A scissor lift has pivots that slide along slotted rails as it rises. Design what runs between pivot pin and rail.

- Rail: aluminium, 3 mm thick. Slot 12 mm wide and 100 long, with 3.5 mm corner radii.
- Pin: stainless, 7.96 mm in diameter. Between its shoulder and a 15 mm washer there is 4.2 mm, starting 0.1 before the rail's inner face.
- Travel of the pin from the slot's middle: 34.5 mm one way, 38.8 the other, at up to about 16 mm/s.

The load acts across the slot. It reaches about 650 N when someone leans on the raised machine, but the lift doesn't move then. Expect dust, dew and clippings, and no one to grease it. The washer must not rub on the rail. We build 160 a year.

A round pin alone would touch the slot along a line, so the load needs flat faces. Acetal slides dry on aluminium and isn't harmed by dew. At 160 a year it is milled from stock, with the bore reamed.

The body is 16 long and 11.94 wide, 0.06 less than the slot. Its corners have a radius of 2, so those of the slot, with 3.5, can stop it before it reaches the slot's end: at 50 − 3.5 − (8 − 2) = 40.5 mm from the middle. At the far end of travel 40.5 − 38.8 = 1.7 mm remains, which is enough. Corner radii of 2 leave flats of 12 x 3 mm, so 650 N gives 18 MPa. On the 8 mm bore, 4 long, it is about 20 MPa. Acetal stands both as a static load.

A flange 1 mm thick and 15 wide lies on the rail's outside and holds the washer off. Body and flange make 4 mm, which leaves 0.1 mm of end play on each side.

CAD program (CadQuery, mm):

```python
"""Slide shoe. Spreads a sliding pivot's load along the rail's slot; its flange keeps the washer off the rail."""

import cadquery as cq

SHEET = 3
SLOT_W = 12
SHOE_L, SHOE_PLAY, SHOE_R = 16, 0.06, 2
BUSH_D = 8
BUSH_FLANGE = 15
LINER_T = 1

shoe = (
    cq.Workplane("XY")
    .box(SHOE_L, SLOT_W - SHOE_PLAY, SHEET, centered=(True, True, False))
    .edges("|Z")
    .fillet(SHOE_R)
)
flange = (
    cq.Workplane("XY", origin=(0, 0, SHEET))
    .box(SHOE_L, BUSH_FLANGE, LINER_T, centered=(True, True, False))
    .edges("|Z")
    .fillet(SHOE_R)
)
shoe = shoe.union(flange).faces(">Z").workplane(origin=(0, 0, 0)).hole(BUSH_D)

result = shoe
```
